- In a benchtop chiller the coolant pump has to stand above its own drain hose. This part carries it. x is from the cabinet's middle, y forward from its rear, z above the bench, in mm.
- Pump: 2.4 kg, flat foot 44 × 70 centred at (73, 193), sole at z 81, M4 threads at x 58 and 88, y 168 and 218.
- Cabinet floor: top at z 25.5, 4.5 mm holes at x 26 and 89, y 168 and 218. Its screws are driven from below, and no nut can be reached inside.
- Drain hose: 18 mm diameter, runs along y under the pump at x 68 to 73, z 66.
- The floor's side rim has its inner face at x 119.75.
- Dew may drip from the pump.
- 2,000 a year.

A bridge leaves the space under the pump free for the hose. It is laser-cut from 3 mm galvanised steel, bent, and tapped M4 in a jig. Zinc withstands the dripping dew.

- Threads set the thickness. No nut can be reached, and 3 mm gives 3 / 0.7 = 4 turns of M4 in the sheet itself. Strength asks for far less: 24 N in the middle of a 63 mm span, 70 mm wide, gives 24 × 63 / 4 / 105 = 4 MPa.
- The legs stand 60 mm apart inside. The hose passes between them, 3 mm below the top plate.
- Both feet turn to the left. Turned outward, the right foot would reach x 120 and meet the floor's rim at 119.75.
- The stand is 70 mm wide along y, as long as the pump's foot, which is therefore supported over its whole length.
- The tapped holes keep 5.5 mm from the start of the bends, so bending does not distort them.

CAD program (OpenSCAD, mm):

```openscad
// Pump stand. Holds the pump above the drain

$fn = 96;

FLOOR_Z = 24;
FRAME = 1.5;
PLATE = 3;
M4_CLEAR = 4.5;
BASE_TOP = FLOOR_Z + FRAME;
PUMP_AT = [73, 125, 128];
PUMP_FOOT = [44, 70, 10];
STAND_X = [38, 101];
STAND_Y = 193;
STAND_Z = 81;
STAND_FOOT = 19;
eps = 0.01;

function grid(middle, pitch) =
    [for (i = [-1, 1], j = [-1, 1]) [middle[0] + i * pitch[0] / 2, middle[1] + j * pitch[1] / 2]];

PUMP_SCREWS = grid([PUMP_AT[0], STAND_Y], [30, 50]);
STAND_SCREWS = [for (x = STAND_X, side = [-1, 1]) [x - 12, STAND_Y + side * 25]];

function unit(v) = v / norm(v);
function right_of(v) = [v[1], -v[0]];

// Arc around a square corner p, from direction u to direction v.
// r is the middle radius, shift moves the arc to the right of the line.
function bend(p, u, v, r, shift) =
    let (
        turn = sign(u[0] * v[1] - u[1] * v[0]),
        centre = p + r * (v - u),
        steps = ceil($fn / 4)
    )
    [for (i = [0 : steps])
        let (a = 90 * i / steps)
        centre + (r + turn * shift) * (u * sin(a) - v * cos(a))];

// One face of the sheet, at a distance to the right of the middle line.
function side_line(corners, r, shift) =
    let (
        n = len(corners),
        dirs = [for (i = [0 : n - 2]) unit(corners[i + 1] - corners[i])]
    )
    concat(
        [corners[0] + shift * right_of(dirs[0])],
        [for (i = [1 : n - 2]) each bend(corners[i], dirs[i - 1], dirs[i], r, shift)],
        [corners[n - 1] + shift * right_of(dirs[n - 2])]
    );

// Round holes upwards from z = 0.
module rounds(points, d, depth) {
    for (at = points)
        translate([at[0], at[1], -eps])
            cylinder(d = d, h = depth + 2 * eps);
}

// Sheet bent along a middle line through the corners.
module folded(corners, t, width) {
    r = t + t / 2;
    right_side = side_line(corners, r, t / 2);
    left_side = side_line(corners, r, -t / 2);
    rotate([90, 0, 0])
        linear_extrude(height = width)
            polygon(concat(right_side, [for (i = [len(left_side) - 1 : -1 : 0]) left_side[i]]));
}

module pump_stand_blank() {
    left = STAND_X[0];
    right = STAND_X[1];
    low = BASE_TOP + PLATE / 2;
    high = STAND_Z - PLATE / 2;
    difference() {
        translate([0, STAND_Y + PUMP_FOOT[1] / 2, 0])
            folded([[left - STAND_FOOT, low], [left, low], [left, high],
                    [right, high], [right, low], [right - STAND_FOOT, low]],
                   PLATE, PUMP_FOOT[1]);
        translate([0, 0, STAND_Z - PLATE])
            rounds(PUMP_SCREWS, M4_CLEAR, PLATE);
    }
}

difference() {
    pump_stand_blank();
    translate([0, 0, BASE_TOP])
        rounds(STAND_SCREWS, 4, PLATE);
}
```
